A 13 mm servo with a gearhead lies in a half-open trough of an aluminium handpiece. Something must fix its front end there. Positions run forward from the gearhead's face.

- Gearhead face: three M1.6 threads, 3.5 mm deep, on a 4.75 mm radius at 0°, 90° and 180°; the 3 mm shaft passes through the middle.
- Trough: 14.5 mm in diameter, starting 6 mm ahead of the face. A gear turns beyond it.
- Housing: one M2 thread runs crosswise, 2.7 mm ahead of the face and 4.5 mm from the servo's axis toward 270°. It is reached from the open side.

The gearhead reacts with up to 0.16 N m. The servo must come out to the rear for service, with only one screw to undo at this end. The place is wet at every wash and steamed at 134 °C. 400 handpieces a year, one in each.

The adapter is a plug that fills the trough: 14.47 mm in 14.5 mm, so it centres the servo and still slides out to the rear. It reaches 5.5 mm ahead of the gearhead's face and stays clear of the gear. A 2 mm deep recess, 13.03 mm across, locates the gearhead's case.

Three counterbored holes sink the face screws below the front, away from the gear. They leave the quarter at 270° free, and the housing's screw crosses there. Its head sits deep in a counterbore 1 mm short of the middle plane, so an M2 × 10 screw still reaches about 3 mm into the housing. At a 4.5 mm lever it holds 0.16 N m with 36 N.

The shaft has a 4 mm clearance bore. A shallow groove runs round the outside. At these loads 6061 is strong enough and matches the housing. It is turned, drilled on the mill and anodised.

The model, in FreeCAD:

```python
"""Servo adapter.

z = 0 is the adapter's front end and z runs to the rear, so the gearhead's face lies at z = 5.5. The trough's open side is -X, at 180 degrees.
ADAPTER_END and the names in _X are places along the handpiece, where that face is at 60.
"""

import FreeCAD as App
import Part
from FreeCAD import Vector

PLAY = 0.03
SERVO_TROUGH_R = 7.25
SERVO_D = 13
SERVO_X = 60
FACE_SCREW_R, FACE_SCREW_ANGLES, FACE_SCREW_SEAT = 4.75, (0, 90, 180), 2
ADAPTER_X, ADAPTER_END, ADAPTER_BORE, ADAPTER_SCREW_X, ADAPTER_SCREW_DROP = 54.5, 62, 4, 57.3, 4.5
ADAPTER_SCREW_SEAT = 1
ADAPTER_GROOVE_X, ADAPTER_GROOVE_WIDTH, ADAPTER_GROOVE_D = 56.8, 1.5, 14
CAP_D = 18
M1_6 = (1.6, 0.35, 1.8, 3.3)
M2 = (2, 0.4, 2.2, 4)


def from_front(front, *corners):
    """A profile whose corners are given along the handpiece, measured from the piece's own front end."""
    return [(d, x - front, *rest) for d, x, *rest in corners]


ADAPTER_D = 2 * SERVO_TROUGH_R - PLAY
SERVO_ADAPTER = from_front(
    ADAPTER_X, (ADAPTER_D, ADAPTER_X, 1), (ADAPTER_D, ADAPTER_END, 0.2), (SERVO_D + PLAY, ADAPTER_END, 0.2), (SERVO_D + PLAY, SERVO_X),
    (ADAPTER_BORE, SERVO_X), (ADAPTER_BORE, ADAPTER_X))


def chamfered(profile):
    """The profile as corners in the XZ plane, with its chamfers drawn out."""
    corners = [Vector(d / 2, 0, z) for d, z, *_ in profile]
    points = []
    for k, corner in enumerate(corners):
        neighbours = (corners[k - 1], corners[(k + 1) % len(corners)])
        points += [corner + (other - corner).normalize() * profile[k][2] for other in neighbours] if len(profile[k]) > 2 else [corner]
    return points


def revolved(profile):
    points = chamfered(profile)
    face = Part.Face(Part.makePolygon(points + points[:1]))
    return face.revolve(Vector(0, 0, 0), Vector(0, 0, 1), 360)


def ring(outside, inside, start, end):
    return revolved([(outside, start), (outside, end), (inside, end), (inside, start)])


def counterbored_hole(screw, seat, depth, position, direction):
    hole = Part.makeCylinder(screw[2] / 2, depth, position, direction)
    head = Part.makeCylinder(screw[3] / 2, seat, position, direction)
    return hole.fuse(head)


adapter = revolved(SERVO_ADAPTER)
adapter = adapter.cut(ring(CAP_D, ADAPTER_GROOVE_D, ADAPTER_GROOVE_X - ADAPTER_X, ADAPTER_GROOVE_X + ADAPTER_GROOVE_WIDTH - ADAPTER_X))
for angle in FACE_SCREW_ANGLES:
    position = App.Rotation(Vector(0, 0, 1), angle).multVec(Vector(FACE_SCREW_R, 0, 0))
    adapter = adapter.cut(counterbored_hole(M1_6, FACE_SCREW_SEAT, ADAPTER_END - ADAPTER_X, position, Vector(0, 0, 1)))
position = Vector(-SERVO_TROUGH_R, -ADAPTER_SCREW_DROP, ADAPTER_SCREW_X - ADAPTER_X)
adapter = adapter.cut(counterbored_hole(M2, SERVO_TROUGH_R - ADAPTER_SCREW_SEAT, 2 * SERVO_TROUGH_R, position, Vector(1, 0, 0)))

result = adapter.removeSplitter()
Part.show(result)
```
